A 110 g battery hangs under the deck of an indoor robot car, and this part carries it. The datum is the deck's underside, over the battery's centre. The battery is 69 mm across the car, 37 mm fore and aft and 17 mm high. Its top is 3.5 mm down. Foam pads above and below fill 3.5 mm each and press with 12.6 N.

M2.5 threads in the deck lie 30 mm to each side and 27 mm fore and aft. The user opens a 10 mm hook-and-loop strap, which comes down from the deck at the right end, 4 mm behind centre, and pushes the battery out to the right with a finger. It must not leave to the left. Two stick-on plug clips, 12 mm square, need a flat face in front. The chassis walls are 44.5 mm from centre and the chassis floor is 40 mm down. Beside the battery the walls end 21 mm down, 0.5 mm lower than its underside, so it passes out over them. Quantity: 3,000 a year.

The battery has to slide one way and stay put in every other, so I fold a trough that is open at the right. It is 1.5 mm 5052-H32, laser cut and bent. The walls stand 38 mm apart inside, 0.5 mm clear of the battery on each side. The trough's floor lies 24 mm below the deck, which leaves 3.5 mm for the lower pad. Flanges 10 mm wide turn outward at the top and take the four screws in 2.9 mm holes.

On the left a lip stops the battery 0.5 mm from its end. It is only 12 mm wide and 10 mm high, so most of the end stays open for the finger. On the right the floor runs on as a tongue, 19 mm wide, with a 13 x 2.5 mm slot for the strap. The tongue ends 3 mm inside the chassis wall.

The front wall stays plain, 67 mm long, and both plug clips stick to it.

CAD program (build123d, mm):

```python
"""Battery holder.

+x is the car's left and +y its rear; the origin is on the ground under the middle of the front axle.
The brief's datum, the deck's underside over the battery's centre, is at (0, 72, 60).
"""

from build123d import *

T = 1.5
BEND_R = 1.5
CLEAR = {1.6: 1.8, 2: 2.4, 2.5: 2.9, 3: 3.4, 4: 4.5}  # clearance holes; a tapped hole is drawn at its thread's size
PAN_Z = 20
PILLAR_L = 40
DECK_UNDER = PAN_Z + PILLAR_L
BATTERY, BATTERY_Y, BATTERY_ROOM = (69, 37, 17), 72, 0.5
HOLDER_SCREWS = [(s * 30, BATTERY_Y + dy) for s in (1, -1) for dy in (-27, 27)]
PAD_ROOM = 3.5
BATTERY_Z = DECK_UNDER - PAD_ROOM - BATTERY[2]
HOLDER_Z = BATTERY_Z - PAD_ROOM
HOLDER_WALL = BATTERY[1] / 2 + BATTERY_ROOM + T
STRAP_Y = 76
STRAP_T = 1
STRAP_SLOT = (13, 2.5)
TONGUE_X = -41.5
STRAP_X = -BATTERY[0] / 2 - STRAP_T
FRONT_VIEW = Plane.XZ
SIDE_VIEW = Plane.YZ


def outline(corners, plane=Plane.XY):
    """A closed sketch through corners (u, v), or (u, v, radius) where it is rounded."""
    with BuildSketch(plane) as sketch:
        Polygon(*[c[:2] for c in corners], align=None)
        for u, v, *radius in corners:
            if radius:
                fillet(sketch.vertices().sort_by_distance((u, v, 0))[0], radius[0])
    return sketch.sketch


def both_sides(corners):
    """The corners of a symmetric outline, from those of one half."""
    return corners + [(-u, *rest) for u, *rest in reversed(corners)]


def folded(line, plane):
    """The section of a bent sheet. line is one of its faces; the metal lies to its left."""
    points = [Vector(p) for p in line]
    lefts = [Vector(0, 0, 1).cross(b - a).normalized() for a, b in zip(points, points[1:])]
    near, far = [line[0]], [tuple(points[0] + lefts[0] * T)[:2]]
    for point, a, b in zip(points[1:], lefts, lefts[1:]):
        radii = (BEND_R + T, BEND_R) if a.cross(b).Z > 0 else (BEND_R, BEND_R + T)
        mitre = point + (a + b) * (T / (1 + a.dot(b)))
        near.append((point.X, point.Y, radii[0]))
        far.append((mitre.X, mitre.Y, radii[1]))
    return outline(near + [line[-1], tuple(points[-1] + lefts[-1] * T)[:2]] + far[::-1], plane)


def circles(d, places, plane=Plane.XY):
    with BuildSketch(plane) as sketch:
        with Locations(*places):
            Circle(d / 2)
    return sketch.sketch


def level(z):
    return Plane.XY.offset(z)


def across(y):
    """The plane at y, with u along x and v along z."""
    return FRONT_VIEW.offset(-y)


def pierce(sketch, reach=2 * T):
    """Cuts a sketch through the sheet that it lies on."""
    extrude(sketch, reach, both=True, mode=Mode.SUBTRACT)


def trim(sketch):
    """Keeps what lies inside an outline."""
    extrude(sketch, 200, both=True, mode=Mode.INTERSECT)


def strap_slot(z):
    with BuildSketch(level(z)) as slot:
        with Locations((STRAP_X + STRAP_SLOT[1] / 2, STRAP_Y)):
            SlotOverall(*STRAP_SLOT, rotation=90)
    return slot.sketch


under, wall, lip = HOLDER_Z - T, HOLDER_WALL, BATTERY[0] / 2 + BATTERY_ROOM + T
with BuildPart() as holder:
    hat = [(-wall - 10, DECK_UNDER - T), (-wall, DECK_UNDER - T), (-wall, under), (wall, under), (wall, DECK_UNDER - T), (wall + 10, DECK_UNDER - T)]
    extrude(folded([(BATTERY_Y + y, z) for y, z in hat], SIDE_VIEW), 33.5, both=True)
    trim(outline(both_sides([(33.5, BATTERY_Y - wall - 10, 2), (33.5, BATTERY_Y + wall + 10, 2)])))
    extrude(folded([(0, under), (lip, under), (lip, under + 10)], across(BATTERY_Y)), 6, both=True)  # the battery is pushed out from this side
    front, back = (STRAP_Y + s * (STRAP_SLOT[0] / 2 + 3) for s in (-1, 1))
    extrude(outline([(0, front), (0, back), (TONGUE_X, back, 2), (TONGUE_X, front, 2)], level(under)), T, dir=(0, 0, 1))
    pierce(strap_slot(HOLDER_Z))
    pierce(circles(CLEAR[2.5], HOLDER_SCREWS, level(DECK_UNDER)))

result = holder.part
```
